The belt case on a hedge trimmer's head is open at both ends. Each opening needs a cover that keeps twigs and chaff off the V-belts and comes off for a belt change.

- Datum: the end face of the case and the back of the head plate that the case stands on.
- The case is 340 wide and stands 75 high on the plate.
- The head plate runs on past the case. It has two M6 threads, 20 from the case's end face and 75 to each side of the middle.
- The next moving part is a pulley, 58 inside the opening.
- Screws must be reached from the side away from the blades.
- No working load; knocks from branches, vibration, rain.
- 120 a year.

Both threads are in the head plate, so the cover needs one face over the opening and one on that plate. An angle does it: 2 mm S235, 340 wide, with a leg 75 high and a foot 32 deep, cut by laser and folded once.

The foot points away from the case. Its screws therefore stand in the open, on the motor's side, and a short key reaches them with the blades in place. Two 6.6 mm holes, 20 from the leg's face against the case and 150 apart, match the M6 threads.

The leg rests against the case's end, so branches push it onto the case and not onto the screws. A dent would have to be 58 deep to reach the nearest pulley. There is no gasket: the cover keeps out twigs, and water that gets in can leave again.

The part in FreeCAD (millimetres):

```python
"""Case cover, drawn foot up: the case's end face is x = 0, and the back of the head plate lies on the foot at z = 75."""

import math

import FreeCAD as App
import Part
from FreeCAD import Vector

BEND_RADIUS = {1.5: 2, 2: 2.5, 3: 4, 4: 5}
CLEARANCE = {4: 4.5, 5: 5.5, 6: 6.6, 8: 9, 10: 11, 12: 13.5, 16: 18}
CASE_X = -280
CASE_W = 340
PLATE_X = -355
COVER_T, COVER_FLANGE, COVER_SCREWS, COVER_SCREW_Z = 2, 32, 150, 20


def both(size):
    return -size / 2, size / 2


def holes(shape, d, points):
    """Through holes along z."""
    box = shape.BoundBox
    return shape.cut([Part.makeCylinder(d / 2, box.ZLength + 2, Vector(x, y, box.ZMin - 1)) for x, y in points])


def folded(flange, depth, t, y):
    """The section of folded sheet, across y: a wall up from z = 0 and a flange along x at its top."""
    inner = BEND_RADIUS[t]
    outer = inner + t
    cx, cz = outer, depth - outer  # centre of the bend

    def line(x1, z1, x2, z2):
        return Part.LineSegment(Vector(x1, y, z1), Vector(x2, y, z2)).toShape()

    def bend(r):
        k = r * math.sqrt(0.5)
        return Part.Arc(Vector(cx - r, y, cz), Vector(cx - k, y, cz + k), Vector(cx, y, cz + r)).toShape()

    return Part.Face(Part.Wire([
        line(0, 0, 0, cz),
        bend(outer),
        line(cx, depth, flange, depth),
        line(flange, depth, flange, depth - t),
        line(flange, depth - t, cx, depth - t),
        bend(inner),
        line(t, cz, t, 0),
        line(t, 0, 0, 0),
    ]))


CASE_DEPTH = CASE_X - PLATE_X

cover = folded(COVER_FLANGE, CASE_DEPTH, COVER_T, -CASE_W / 2).extrude(Vector(0, CASE_W, 0))
cover = holes(cover, CLEARANCE[6], [(COVER_SCREW_Z, y) for y in both(COVER_SCREWS)])

result = cover
Part.show(result)
```
